This part closes the underside of a robot's cast base, where cables and water hoses lie, and must let a leak run out. Positions are in mm from the base's vertical axis, x forward and y left. It screws to M6 threads at (249, 0), (0, 249), (−462, ±150) and (±85, −250), on a face 12 mm above the floor, and covers a round opening of 467 mm, a rear chamber reaching x = −454 and y = ±237 (its front part, from x = −262 to −308, reaches y = ±146), and the passages to the rear and to y = −305. It must miss four soles, whose corners in each quadrant are (296, 139), (296, 276), (276, 296), (139, 296), (112, 262) and (262, 112), and stay inside x = −470 and y = −305; 1,000 are needed a year.

The cover carries only cables and hoses, so a flat laser-cut plate of S235 does the job, without bends or a tool. Height is the tight dimension. A 6 mm plate with 3.3 mm button heads takes 9.3 of the 12 mm, so nothing touches the floor.

The outline follows the openings, with a lip at the screws, and stays at least 5 mm from the soles. The plate is therefore narrow between the rear soles and wide again behind them. On the way it widens along each rear sole's slanted side, from (−257, ±101) to (−301, ±136), because the chamber is open to y = ±146 there. A plate that ends straight at y = ±103 leaves a gap up to about 30 mm across beside each rear sole, through which a cable can sag to the floor; this one leaves a slot of about 5 mm. Most corners have an 8 mm radius.

Six 6.6 mm holes take the M6 screws. Five 10 mm holes, at the centre and at (±120, ±120), drain a leak from the round opening. The edges are brushed to a 0.3 mm chamfer, so that they don't cut hoses, and the plate is powder coated against the water.

The part in build123d (millimetres):

```python
"""Floor cover. The origin is on the base's vertical axis, x forward and y left; z = 0 is the cover's underside, 6 mm above the floor."""

import math
from collections import namedtuple
from build123d import *

def down(z, x=0, y=0):
    return Plane((x, y, z), (1, 0, 0), (0, 0, -1))


def grid(xs, ys):
    return [(x, y) for x in xs for y in ys]


def four(x, y):
    return grid((-x, x), (-y, y))


BRUSHED_EDGE = 0.3
CENTRE = [(0, 0)]
Holes = namedtuple("Holes", "name plane points d depth kind counterbore pitch", defaults=("drill", None, 0))  # counterbore: diameter, height over the plane; pitch: of a fine thread
Panel = namedtuple("Panel", "points holes tapped windows flanges", defaults=((), (), (), ()))  # holes (diameter, points); flanges (from, to, panel), bent up square
Sheet = namedtuple("Sheet", "thickness radius panel")
BASE_UNDER = 12
FLOOR_HOLES = Holes("floor cover screws", down(BASE_UNDER), [(249, 0), (0, -249)] + grid((-462,), (-150, 150)) + grid((-85, 85), (250,)), 6, 12, "tap")
FLOOR_COVER = Sheet(6, 0, Panel(  # water from a leaking hose runs out by its five large holes
    [(258, -100, 8), (258, 100, 8), (100, 258, 8), (-100, 258, 8), (-257, 101, 8), (-301, 136, 8), (-301, 160, 8), (-348, 247, 8), (-469, 247, 4),
     (-469, -247, 4), (-348, -247, 8), (-301, -160, 8), (-301, -136, 8), (-257, -101, 8), (-100, -258, 8), (-100, -302, 8), (100, -302, 8), (100, -258, 8)],
    [(6.6, [(x, -y) for x, y in FLOOR_HOLES.points]), (10, CENTRE + four(120, 120))]))


def path(points):
    """The closed line round the corners, as (from, to) for a straight and (from, through, to) for an arc."""
    turns = []
    for before, corner, after in zip(points[-1:] + points[:-1], points, points[1:] + points[:1]):
        here = Vector(*corner[:2])
        if len(corner) < 3 or not corner[2]:
            turns.append((here,))
            continue
        a, b = (Vector(*before[:2]) - here).normalized(), (Vector(*after[:2]) - here).normalized()
        half = math.acos(a.dot(b)) / 2
        run, rise = corner[2] / math.tan(half), corner[2] / math.sin(half) - corner[2]
        turns.append((here + a * run, here + (a + b).normalized() * rise, here + b * run))
    steps = []
    for turn, following in zip(turns, turns[1:] + turns[:1]):
        if len(turn) == 3:
            steps.append(turn)
        if (following[0] - turn[-1]).length > 1e-6:
            steps.append((turn[-1], following[0]))
    return steps


def outline(points):
    return Face(Wire([Edge.make_line(*step) if len(step) == 2 else Edge.make_three_point_arc(*step) for step in path(points)]))


def disc(d, x=0, y=0):
    return Pos(x, y) * Face(Wire.make_circle(d / 2))


def slab(points, plane, height, mode=Mode.ADD):
    extrude(plane.location * outline(points), height, plane.z_dir, mode=mode)


def panels(sheet, panel=None, plane=Plane.XY):
    """Each flat of a bent piece with the plane of its outer face, the first one first."""
    panel, reach = panel or sheet.panel, sheet.radius + sheet.thickness
    found = [(panel, plane)]
    for a, b, flange in panel.flanges:
        a, b = plane.from_local_coords(a), plane.from_local_coords(b)
        out = (b - a).normalized().cross(plane.z_dir)
        found += panels(sheet, flange, Plane(b + (out + plane.z_dir) * reach, a - b, -out))
    return found


def sheet_flat(panel, thickness, bends, broken):
    """One flat of a bent piece. bends: a point on each side that runs on into a bend. Holes under 10 mm stay square."""
    with BuildPart() as part:
        slab(panel.points, Plane.XY, thickness)
        openings = [disc(d, *point) for d, points in (*panel.holes, *panel.tapped) for point in points] + [outline(window) for window in panel.windows]
        if openings:
            extrude(openings, thickness, (0, 0, 1), mode=Mode.SUBTRACT)
        if broken:
            chamfer([edge for edge in part.edges().filter_by(Plane.XY) if not (edge.is_closed and edge.radius < 5) and all(edge.distance_to(bend + (0, 0, edge.center().Z)) > broken for bend in bends)], broken)
    return part.part


def fold(sheet, broken=0):
    """broken: the chamfer on the cut edges."""
    for number, (panel, plane) in enumerate(panels(sheet)):
        sides = [(a, b) for a, b, _ in panel.flanges] + [panel.points[:2]] * bool(number)
        add(plane.location * sheet_flat(panel, sheet.thickness, [(Vector(a[:2]) + b[:2]) / 2 for a, b in sides], broken))
        for a, b, _ in panel.flanges:
            a, b, lift = plane.from_local_coords(a), plane.from_local_coords(b), plane.z_dir * sheet.thickness
            section = Face(Wire.make_polygon([a, b, b + lift, a + lift]))
            revolve(section.chamfer_2d(broken, broken, section.vertices()) if broken else section, Axis(a + plane.z_dir * (sheet.radius + sheet.thickness), a - b), 90)


sheet = FLOOR_COVER
broken = BRUSHED_EDGE

with BuildPart() as part:
    fold(sheet, broken)

result = part.part
```
